When the breaker truck is driven into its cubicle, one roller on each side meets a lever and opens the shutters over the live contacts. I need that roller, 600 a year.

The levers run 341 mm above the floor, anywhere between 525 and 580 mm from the truck's centre line. The roller turns on a fixed steel pin of 15.9 mm at that height. A shoulder on the pin ends 516.8 mm from the centre line, and a clip holds the roller from 587.2 mm outward.

The shutters' force has not been measured. Racking is allowed 1,500 N for both shutters and the main contacts together, so take 750 N as the upper limit for one roller. It turns slowly, and only while the truck moves. The air is that of an indoor substation, -25 to +40 °C.

Levers may touch anywhere in a band 55 mm wide. A roller 70 mm long covers it with more than 5 mm to spare at each end, and has 0.4 mm of end play between shoulder and clip.

It is a plain steel sleeve, 28 mm outside and 16 mm inside. The bore runs straight on the 15.9 mm pin, over the 69 mm between the chamfers at its mouths. Even at the limit of 750 N the mean pressure is only 750 / (15.9 x 69) = 0.7 MPa, and the motion is slow and rare, so a separate bush would add a part for nothing.

Bright bar already has the outside size and finish. The lathe only drills and reams the bore, countersinks its front mouth, chamfers the ends by 1 mm, parts the piece off and then countersinks the bore at the parted end. Free-cutting steel suits that, and with a 6 mm wall nothing stronger is called for. The 1 mm chamfers take the sharp edges off the outside only. A burr at a mouth of the bore would scrape the pin, so both mouths have a chamfer of 0.5 mm. Zinc plating keeps rust off the outside. It hardly reaches the middle of so long a bore, so the pin is greased when the roller goes on, with a grease that serves at -25 °C.

The part in build123d (millimetres):

```python
"""Shutter roller. z runs outward along the pin; z = 0 is the roller's inner end, 517 from the truck's centre line."""

from build123d import *

ROLLER_D = 28
ROLLER_L = 70
LEAD_IN = 0.5  # chamfer at the bore's mouths, where a burr would scrape the pin


def outline(*corners):
    """A polygon; a corner (u, v, r) is rounded."""
    with BuildSketch() as s:
        Polygon(*[c[:2] for c in corners], align=None)
        for c in corners:
            if len(c) > 2:
                fillet(s.vertices().sort_by_distance((c[0], c[1], 0))[0], c[2])
    return s.sketch


def lathe(*profile, mode=Mode.ADD):
    """Revolves a closed profile of (radius, z) about z."""
    revolve(Plane.XZ * outline(*profile), Axis.Z, mode=mode)


def stepped(start, *steps, hole=0, edge=0.5):
    """A turned piece from z = start: each step is (diameter, z where it ends). Both ends are chamfered."""
    profile, z = [], start
    for d, end in steps:
        profile += [(d / 2, z), (d / 2, end)]
        z = end
    (r0, z0), (r1, z1) = profile[0], profile[-1]
    if edge:
        profile = [(r0 - edge, z0), (r0, z0 + edge), *profile[1:-1], (r1, z1 - edge), (r1 - edge, z1)]
    lathe((hole / 2, z0), *profile, (hole / 2, z1))


def lead_ins(d, start, end):
    """Chamfers both mouths of a bore along z."""
    for z, inward in ((start, LEAD_IN), (end, -LEAD_IN)):
        lathe((0, z), (d / 2 + LEAD_IN, z), (d / 2 - LEAD_IN, z + 2 * inward), (0, z + 2 * inward), mode=Mode.SUBTRACT)


with BuildPart() as p:
    stepped(0, (ROLLER_D, ROLLER_L), hole=16, edge=1)
    lead_ins(16, 0, ROLLER_L)

result = p.part
```
